This housing holds the worm gear that weaves a welding torch. Datum: the wheel's centre. The output shaft lies along y, the worm along z at x 16.04.

- Output: bearing 12 × 28 × 8 from y −15.5; seal 12 × 22 × 4 at the front, y −20. A rear cover on y 12 has a 34 mm spigot and M4 screws at x −15.5, z ±15.5 and x 28.5, z ±10. The wheel is 25 mm across.
- Worm: bearings 6 × 17 × 6 from z −18 and 10 × 19 × 5 from z 16.5.
- The motor's lid lies on z 22. Its 34 mm recess, 2 mm deep, must centre on the worm. Its M3 screws go 5 mm into the housing at x 3, y −16.5 and x 29.5, y −16, and 6 mm at x −22.5, y −8.
- A 4 mm pin at y 7.5, with a magnet on its tip, reaches 19 mm toward −x and must stop at ±25°. An M6 sensor stands at x −23, y 7.5.
- A cable plug stands on z 19, from x −16.5 to −5 and y −3.5 to 8, and reaches up into the lid.

Peak torque is 7 N m, worm thrust 620 N. Spatter, dust. 300 a year.

Two crossed shafts must keep their distance under 620 N, so one solid block carries the front and worm bearings. It is milled from aluminium, 63 × 32 × 44.8 mm with its boss.

The output side is bored from the rear: 34 mm for the cover's spigot, 30 mm for the wheel, then the 28 mm bearing seat and 22 mm for the seal.

The worm's bore comes from above, with a 19 mm seat, a 17.5 mm passage and a 17 mm seat at the foot. Downward thrust lands on that last seat, with 3 mm of metal under it.

A boss 1.8 mm high round this bore fits the lid's recess. Cut together with both worm seats, it puts the motor in line with the worm.

The pin swings in a wedge-shaped pocket whose sides are the ±25° stops, so they need no extra pieces. The top also has a well, 3 mm deep, for the cable plug.

The M3 hole at x 3, y −16.5 is drilled 6.5 mm and tapped 5.5 mm, because it stands over the edge of the front bearing's seat. Drilled 8 mm like the other two, it would stop about 0.1 mm from the seat and might break into it. The shorter hole leaves 1.4 mm of metal and still takes the screw's 5 mm.

Powder coating keeps off spatter; the bores, the boss, the pocket, the threads and the faces under lid and cover are masked.

The part in FreeCAD (millimetres):

```python
"""Oscillator case."""

import FreeCAD as App
import Part
from FreeCAD import Vector
from math import acos, asin, cos, degrees, radians, sin, tan

X, Y, Z = Vector(1, 0, 0), Vector(0, 1, 0), Vector(0, 0, 1)
PITCH = {3: 0.5, 4: 0.7, 5: 0.8, 6: 1, 8: 1.25, 10: 1.5}
TAP_DRILL = {3: 2.5, 4: 3.3, 5: 4.2, 6: 5, 8: 6.8, 10: 8.5}
CLEARANCE = {3: 3.4, 4: 4.5, 5: 5.5, 6: 6.6, 8: 8.5}
BEARING = {"606": (6, 17, 6), "688": (8, 16, 5), "6800": (10, 19, 5), "6001": (12, 28, 8)}
TIGHT = 0.02
LEAD_IN = 0.4
HOUSING = {number: outside + 0.01 for number, (_, outside, _) in BEARING.items()}  # H7
TIGHT_HOUSING = {number: outside - 0.01 for number, (_, outside, _) in BEARING.items()}  # M7
SWING_SET = (0.8, 1, 9.6, 28, 8)


def lead_angle(gears):
    return degrees(asin(gears[0] * gears[1] / gears[2]))


def wheel_diameter(gears):
    return gears[0] * gears[3] / cos(radians(lead_angle(gears)))


def centres(gears):
    return (gears[2] + wheel_diameter(gears)) / 2


def spots(points, way):
    """Places for holes and screws: z points along way, out of the face."""
    return [App.Placement(Vector(*p), App.Rotation(Z, way)) for p in points]


def on_face(points, way, level):
    """The same from pairs on a face across x (y, z), y (x, z) or z (x, y)."""
    k = [abs(v) for v in tuple(way)].index(1)
    return spots([(*p[:k], level, *p[k:]) for p in points], way)


OSC_X = (-28.5, 34.5)
OSC_Y = (-20, 12)
OSC_Z = (-21, 22)
SWING_WORM_X = centres(SWING_SET)
SWING_STOP = 25
FRONT_SEAT = -7.5
VANE_Y = 7.5
VANE_R = 19
OSC_SPIGOT = 34
OSC_SCREWS = [(-15.5, -15.5), (-15.5, 15.5), (28.5, -10), (28.5, 10)]
LID_SCREWS, JUNCTION_SCREWS = [(3, -16.5), (29.5, -16), (29.5, 17)], [(-22.5, -8), (-22.5, 17)]
SENSOR_AT = (-23, VANE_Y)
WELL = ((-18, -3.5), (-12.5, 9.5))
WELL_FLOOR = 19
SWING_FOOT = -12
SWING_HEAD = 16.5
SWING_WORM_ROOM = 17.5
LID_REGISTER = 34
LID_BOSS = 1.8
BOSS_TOP = OSC_Z[1] + LID_BOSS


def figure(points):
    """A flat face through corners (x, y), or (x, y, radius) where they are rounded."""
    corners = []
    for before, here, after in zip(points[-1:] + points[:-1], points, points[1:] + points[:1]):
        p = Vector(*here[:2])
        if len(here) < 3 or not here[2]:
            corners.append([p])
            continue
        u, v = (Vector(*before[:2]) - p).normalize(), (Vector(*after[:2]) - p).normalize()
        half = acos(u.dot(v)) / 2
        reach = here[2] / tan(half)
        corners.append([p + u * reach, p + (u + v).normalize() * (here[2] / sin(half) - here[2]), p + v * reach])
    edges = []
    for corner, following in zip(corners, corners[1:] + corners[:1]):
        if len(corner) == 3:
            edges.append(Part.Arc(*corner).toShape())
        if (following[0] - corner[-1]).Length > 1e-6:
            edges.append(Part.LineSegment(corner[-1], following[0]).toShape())
    return Part.Face(Part.Wire(edges))


def oblong(first, second, radius=0):
    return figure([(first[i], second[j], radius) for i, j in ((0, 0), (1, 0), (1, 1), (0, 1))])


def pad(sketch, way, span):
    """Extrudes a sketch across y (x, z) or z (x, y) over a span."""
    if way == Y:
        sketch = sketch.rotated(Vector(0, 0, 0), X, 90)
    return sketch.translated(way * span[0]).extrude(way * (span[1] - span[0]))


def block(x, y, z, radius=0):
    return pad(oblong(x, y, radius), Z, z)


def Bore(places, *steps, lead=LEAD_IN, point=False):
    """Stepped holes down from the face: (diameter, depth of its floor). They have a lead-in, and may end in a drill's point."""
    d = steps[0][0]
    points = [(0, 0), (d / 2 + lead, 0)] + [(d / 2, -lead)] * bool(lead)
    for (d, depth), following in zip(steps, [*steps[1:], (0, 0)]):
        points += [(d / 2, -depth), (following[0] / 2, -depth - (0.3 * d if point and not following[0] else 0))]
    outline = Part.makePolygon([Vector(r, 0, z) for r, z in points + points[:1]])
    hole = Part.Face(outline).revolve(Vector(0, 0, 0), Z, 360)
    return [hole.transformed(place.toMatrix()) for place in places]


def tapped(places, d, depth):
    """A metric thread at its major diameter, drilled two pitches deeper."""
    return Bore(places, (d, depth), (TAP_DRILL[d], depth + 2 * PITCH[d]), lead=0, point=True)


def half(r):
    return r * tan(radians(SWING_STOP)) + 2 / cos(radians(SWING_STOP))


front, back = OSC_Y
part = pad(figure([(OSC_X[0], front, 3), (OSC_X[1], front, 3), (OSC_X[1], back), (OSC_X[0], back)]), Z, OSC_Z)
boss = Part.makeCylinder((LID_REGISTER - TIGHT) / 2, LID_BOSS, Vector(SWING_WORM_X, 0, OSC_Z[1]))
boss = boss.common(block(OSC_X, OSC_Y, (OSC_Z[1], BOSS_TOP)))
part = part.fuse(boss).removeSplitter()

cuts = Bore(on_face([(0, 0)], Y, back),
            (OSC_SPIGOT, 2.5), (30, back - FRONT_SEAT), (HOUSING["6001"], back - FRONT_SEAT + 8), (22, back - front))
reach = VANE_R + 3  # the vane's room; its sides are the hard stops
cuts.append(pad(figure([(-8, -half(8)), (-8, half(8)), (-reach, half(reach), 2.75), (-reach, -half(reach), 2.75)]),
                Y, (VANE_Y - 2.5, back)))
cuts += Bore(spots([(SWING_WORM_X, 0, BOSS_TOP)], Z),
             (HOUSING["6800"], BOSS_TOP - SWING_HEAD + 0.5), (SWING_WORM_ROOM, BOSS_TOP - SWING_FOOT),
             (TIGHT_HOUSING["606"], BOSS_TOP - SWING_FOOT + 6), (13.5, BOSS_TOP - SWING_FOOT + 6.7))
cuts.append(block(*WELL, (WELL_FLOOR, OSC_Z[1]), 2.75))  # room for the plug
cuts += Bore(on_face([SENSOR_AT], Z, OSC_Z[1]), (CLEARANCE[6], OSC_Z[1] + 3), lead=0, point=True)
cuts += tapped(on_face(OSC_SCREWS, Y, back), 4, 9)
cuts += tapped(on_face(LID_SCREWS[:1], Z, OSC_Z[1]), 3, 5.5)  # shorter, to stay 1.4 clear of the front bearing's seat
cuts += tapped(on_face([p for p in LID_SCREWS[1:] + JUNCTION_SCREWS if p[1] < back], Z, OSC_Z[1]), 3, 7)
for tool in cuts:
    part = part.cut(tool)

result = part.removeSplitter()
Part.show(result)
```
